A nut on a 10 mm shaft sets the preload of a 6000 ball bearing, which sits flush with the face of its housing. The nut's face is 16 mm across, while the bearing's inner ring ends at about 15.1 mm and its standing parts begin at 15.7. Design the piece that goes between them, so that the nut presses the turning ring alone. It carries under 100 N, and the shaft leaves up to 4 mm for it. The run is 300 a year.

Pressed straight on, the nut would touch the standing parts and rub. A plain ring cures that if it stays inside 15.1 mm. I make it 14 mm across, which leaves about half a millimetre all round for a ring that sits off centre.

The bore is 10.2 mm, so it slips over the shaft's thread. Between the two diameters lie 72 mm², and 100 N presses them with only 1.4 N/mm².

A length of 3 mm lifts the nut clear of the housing and still leaves it all its thread. Brass bar turns cleanly: drilled, parted off and faced to length, so both ends are parallel and the bearing isn't tilted.

The model, in CadQuery:

```python
"""Shaft spacer."""

import cadquery as cq

SHAFT_SPACER_D, SHAFT_SPACER_L, SHAFT_SPACER_BORE = 14, 3, 10.2

spacer = (
    cq.Workplane("XY")
    .circle(SHAFT_SPACER_D / 2)
    .circle(SHAFT_SPACER_BORE / 2)
    .extrude(SHAFT_SPACER_L)
)

result = spacer
```
